At the lower end of a flexible arm, the central spine has to be anchored to the tip plate while an air tube and a cable pass through the same spot. That anchor is yours.

Heights count from the plate's arm-side face. The plate is 4.5 mm thick and has a round hole of 21.1 mm on the axis. Below it, the way through to the tool is 17 mm wide, and tube (4 mm) and cable (3 mm) come in from different sides with some slack, so keep that way open. The spine ends in a fork with a 2.9 mm gap and a 2 mm pin fixed in it, lying across the axis 10.8 mm up. The fork swings ±22.5° on it. It pulls away from the plate with up to 267 N when the arm is at full length. Two air muscles, 31 mm across their folds, stand on the plate beside the spine, with their middles 13.5 mm from the axis along the pin and 23.4 mm to either side of it; their first folds come within 2 mm of the plate. We make 300 arms a year.

The hinge belongs on the axis, and so do the tube and cable. So the part is an arch over a ring: the hinge sits on top and the lines pass underneath.

The ring is 21 mm outside with a 17 mm bore, and fills the plate's 4.5 mm thickness. Two feet reach 2 mm past it on opposite sides and rest on the plate, which sets the height while the glue cures. With square feet, one corner of each lies 15.1 mm from the middle of the muscle beside it, whose folds reach 15.5 mm, so it cuts 0.4 mm into them. The feet's outer corners are therefore bevelled by 1.5 mm, which leaves 0.7 mm of air.

The arch is a 2.6 mm web, to run in the 2.9 mm fork. Its legs slope down from the eye to the feet, so the fork can swing and the sides stay open for the two lines. The eye is 5.6 mm across with a 2.2 mm hole; at 267 N its two walls see 267 / (2 x 1.7 x 2.6) = 30 MPa.

Sintered PA12, at about 48 MPa, carries that, but not the rest. The pin presses on its hole with 267 / (2 x 2.6) = 51 MPa. The crown of the arch bends too: it is held at the ring, 19 mm apart, and if the glue doesn't keep the feet from drawing inward it sees 267 x 19 / 4 = 1270 N mm on a section modulus of 16.7 mm³, or 76 MPa. So the part is milled from aluminium 6061-T6, which yields at about 240 MPa, three times what the crown sees. A 4 mm ball cutter reaches the opening through the bore, and leaves its radius of 2 mm in the corners; that needs no tool of its own at 300 a year either.

The model, in build123d:

```python
"""Tip yoke, milled from aluminium 6061-T6. An arch on a ring, through which tube and cable reach the tool.

z points up to the arm, and z = 0 lies 2.5 (CUFF) below the plate's arm-side face. The pin lies along x.
"""

import math
from build123d import *

BEND_R = 102
SECTIONS = 8
ARC = 180 / SECTIONS
KNEE = BEND_R * math.tan(math.radians(ARC / 2))  # from z = 0 to where the arm's last section bends
CUFF = 2.5
SPINE_EYE = 2.8
SPINE_PIN = 2
CROSS, CROSS_DROP, TONGUE_T = (6, 8), 7, 2.6
TIP_YOKE_D = 21
TIP_WAY = 17
TIP_PLATE_T = 4.5
FOOT_BEVEL = 1.5  # keeps the feet off the folds of the air muscles
CUTTER_R = 2  # of the ball cutter that mills the opening through the bore
FOOTED = (Align.CENTER, Align.CENTER, Align.MIN)
CUT = Mode.SUBTRACT


def polar(r, angle):
    return r * math.cos(math.radians(angle)), r * math.sin(math.radians(angle))


def boss(d, z0, z1, at=((0, 0),), mode=Mode.ADD):
    with Locations(*[(x, y, z0) for x, y in at]):
        Cylinder(d / 2, z1 - z0, align=FOOTED, mode=mode)


def bore(d, z0, z1, at=((0, 0),)):
    boss(d, z0, z1, at, CUT)


SIDE_PIN_Z = KNEE - CROSS_DROP  # height of the fork's pin over z = 0
RUNNING_EYE = SPINE_PIN + 0.2


def tongue(*outline):
    """The eye for the spine's fork, on a web of that outline."""
    with BuildSketch(Plane.YZ) as sketch:
        Polygon(*outline, align=None)
        for spot in (outline[0], outline[1], outline[-1]):  # top and sides of the opening
            fillet(sketch.vertices().sort_by_distance((*spot, 0))[0], CUTTER_R)
        with Locations((0, SIDE_PIN_Z)):
            Circle(SPINE_EYE)
            Circle(RUNNING_EYE / 2, mode=CUT)
    extrude(sketch.sketch, TONGUE_T / 2, both=True)


inner, outer, (y, z) = TIP_WAY / 2, TIP_YOKE_D / 2 + 2, polar(SPINE_EYE, 50)
with BuildPart() as part:
    boss(TIP_YOKE_D, CUFF - TIP_PLATE_T, CUFF)
    with GridLocations(0, inner + outer, 1, 2), Locations((0, 0, CUFF)):
        Box(CROSS[0], outer - inner, CUFF, align=FOOTED)
    uprights = part.edges().filter_by(Axis.Z).group_by(Axis.Y)
    chamfer(uprights[0] + uprights[-1], FOOT_BEVEL)  # the feet's outer corners
    bore(TIP_WAY, CUFF - TIP_PLATE_T, CUFF)
    half = [(0, SIDE_PIN_Z - 3.5), (inner, 4), (inner, CUFF), (outer, CUFF), (outer, 6), (y, SIDE_PIN_Z + z)]
    tongue(*half, *[(-u, v) for u, v in half[:0:-1]])

result = part.part
```
